- **Job:** carry one lifting handle's load from the shoulder of a towed vehicle's cover down to its flat steel frame. 48 a year.
- **Datum:** y is measured from the vehicle's centreline, z from the frame's middle plane.
- **Below:** the frame's top at z = 4 has two M8 threads at y = 205, 26 mm apart along the vehicle.
- **Above:** an M8 bolt comes down at y = 142, z = 121, square to a surface that slopes down outboard at 39 degrees. A 12 mm sleeve round the bolt stands on this part, and a flat plate slides on it there. The bolt reaches 8 mm past the sleeve's foot.
- **Inboard:** a bottle, 170 mm in diameter, with its axis at y = 0, z = 50.
- **Load:** 550 N straight up, at the bolt.
- **Surroundings:** sea water; reached from above with a hexagon key.

The bolt sits 63 mm inboard of the frame's threads and 117 mm above them, on a slope. One strip of 316, bent twice, joins the two without a weld: a toe on the frame, an upright at y = 176, and a head that leans in at 39 degrees. It stays well clear of the bottle.

The strip is 50 mm wide and 8 mm thick. The bolt's 8 mm then find a full thread in the head, and no nut is needed. The weak section is the toe at its two 9 mm holes, where 32 mm of width remain: 550 × 63 = 34.7 N m on 32 × 8² / 6 = 341 mm³ is 102 MPa, half the yield. The bends have an inside radius of 12 mm, one and a half times the thickness.

It is laser cut and bent first, then drilled and tapped in a jig, so the bends' scatter does not shift the holes.

The model, in CadQuery:

```python
"""Handle post."""

import math
import cadquery as cq

HALF_BEAM = 266.5
HUMP_R = 192
HUMP_TAPER_X, HUMP_TAPER, HUMP_KNUCKLE, HUMP_END_X = 1610, 0.26, 120, 2045
LOBE_R, LOBE_NOSE_X = 86, 180
LOBE_TAPER_X, LOBE_TAPER, LOBE_KNUCKLE, LOBE_END_X = 1560, 0.35, 230, 1990
HUMP_SQUASH, LOBE_SQUASH = {1: 1.1, -1: 1.08}, {1: 0.97, -1: 1.22}  # upper and lower cover
CHIN_DEPTH, CHIN_RAKE, CHIN_CORNER_R, CHIN_END_X, CHIN_RAMP = 214, 120, 106, 775, 2.2
VALLEY, VALLEY_FLARE, CHIN_EDGE, RAMP_BLEND = 55, 220, 50, 80  # widths of the blends; the valley widens toward the chin
BAND, DRAFT = 26, 3  # the straight band on each side of the seam
WALL, PLATE_T = 6, 8
SKIN_GAP = 0.2  # between a formed wall and what is screwed to it
DECK = PLATE_T / 2
HANDLE_XS, HANDLE_Y, HANDLE_LEAN = (388, 1352), 132, 39
HANDLE_BOLT = 22
BACKING_T = 5
BACKING_GAP = 0.3
POST_W, POST_T, POST_R, POST_Y, POST_TOE_Y, POST_SCREW_Y, POST_SCREW_PITCH = 50, 8, 12, 176, 218, 205, 26
CLEAR = {3: 3.4, 5: 5.5, 6: 6.6, 8: 9, 10: 11, 12: 13.5}
UP = (0, 0, 1)


def blend(a, b, width):
    """The nearer of two faces, with a fillet of that width between them."""
    return min(a, b) - max(width - abs(a - b), 0) ** 3 / (6 * width * width)


def rounded(a, b, width):
    """The corner where two faces meet, rounded over that width."""
    return max(a, b) + max(width - abs(a - b), 0) ** 2 / (4 * width)


def past(value, knuckle=0):
    """How far value lies beyond zero, eased over the knuckle."""
    return -blend(-value, 0, knuckle) if knuckle else max(value, 0)


def outside(point, side):
    """How far a point lies outside the upper (1) or the lower (-1) cover."""
    x, y, height = point[0], abs(point[1]), point[2] * side
    rise = past(height - BAND)
    radius = HUMP_R - HUMP_TAPER * past(x - HUMP_TAPER_X, HUMP_KNUCKLE)
    centre = math.hypot(past(HUMP_R - x) * (side > 0), past(x - HUMP_END_X), y, rise * HUMP_SQUASH[side]) - radius
    share = rise / (CHIN_DEPTH - BAND) * (side < 0)
    share = 1.6 * share * share / (share + 0.6)  # of the way down the chin, eased out of the band
    if side < 0:
        corner = HUMP_R - (HUMP_R - CHIN_CORNER_R) * share
        chin = math.hypot(past(CHIN_RAKE * share + corner - x), past(y - HUMP_R + corner)) - corner
        ramp = (x - CHIN_END_X - CHIN_RAMP * (CHIN_DEPTH - height)) / math.hypot(1, CHIN_RAMP)
        centre = rounded(chin, blend(centre, ramp, RAMP_BLEND), CHIN_EDGE)
    lobe_y = HALF_BEAM - LOBE_R - LOBE_TAPER * past(x - LOBE_TAPER_X, LOBE_KNUCKLE)
    lobe = math.hypot(past(LOBE_NOSE_X - x), past(x - LOBE_END_X), past(y - lobe_y), rise * LOBE_SQUASH[side]) - LOBE_R
    whole = blend(centre, lobe, VALLEY + VALLEY_FLARE * share) + height * math.tan(math.radians(DRAFT))
    return rounded(whole, height - CHIN_DEPTH, CHIN_EDGE) if side < 0 else whole


def skin(start, way, side=1):
    """The point where a line from inside meets the cover's outer face."""
    near, far = 0, 600
    while far - near > 0.0002:
        middle = (near + far) / 2
        point = [s + middle * w for s, w in zip(start, way)]
        near, far = (middle, far) if outside(point, side) < 0 else (near, middle)
    return cq.Vector(*point)


HANDLE_SEAT = cq.Location(
    (0, HANDLE_Y, skin((HANDLE_XS[0], HANDLE_Y, 0), UP).z + SKIN_GAP / 2), (1, 0, 0), -HANDLE_LEAN
)
POST_TOP = WALL + BACKING_GAP + BACKING_T
POST_HEAD = (HANDLE_SEAT * cq.Location((0, 4, -POST_TOP - POST_T / 2))).toTuple()[0]
POST_MOUTH = HANDLE_SEAT * cq.Location((0, HANDLE_BOLT, -POST_TOP))


def head_face(y, side):
    """The point at y on the upper (1) or the lower (-1) face of the leaning head."""
    lean = math.radians(HANDLE_LEAN)
    return y, POST_HEAD[2] - (y - POST_HEAD[1]) * math.tan(lean) + side * POST_T / 2 / math.cos(lean)


def bends(*corners):
    """Selects the edges across the sheet at these corners of its section."""
    first, second = (cq.selectors.NearestToPointSelector((0, y, z)) for y, z in corners)
    return first + second


end_y = POST_T / 2 * math.sin(math.radians(HANDLE_LEAN))
head_outer = head_face(POST_Y + POST_T / 2, 1)
head_inner = head_face(POST_Y - POST_T / 2, -1)
toe_outer = (POST_Y - POST_T / 2, DECK)
toe_inner = (POST_Y + POST_T / 2, DECK + POST_T)

post = (
    cq.Workplane("YZ")
    .polyline([
        head_face(POST_HEAD[1] + end_y, 1),
        head_outer,
        toe_inner,
        (POST_TOE_Y, DECK + POST_T),
        (POST_TOE_Y, DECK),
        toe_outer,
        head_inner,
        head_face(POST_HEAD[1] - end_y, -1),
    ])
    .close()
    .extrude(POST_W / 2, both=True)
    .edges(bends(head_inner, toe_inner))
    .fillet(POST_R)
    .edges(bends(head_outer, toe_outer))
    .fillet(POST_R + POST_T)
)
post = post.copyWorkplane(cq.Workplane(cq.Plane(POST_MOUTH))).hole(8, 2 * POST_T)
post = (
    post.copyWorkplane(cq.Workplane("XY", origin=(0, POST_SCREW_Y, DECK + POST_T)))
    .rarray(POST_SCREW_PITCH, 1, 2, 1)
    .hole(CLEAR[8], 2 * POST_T)
)

result = post
```
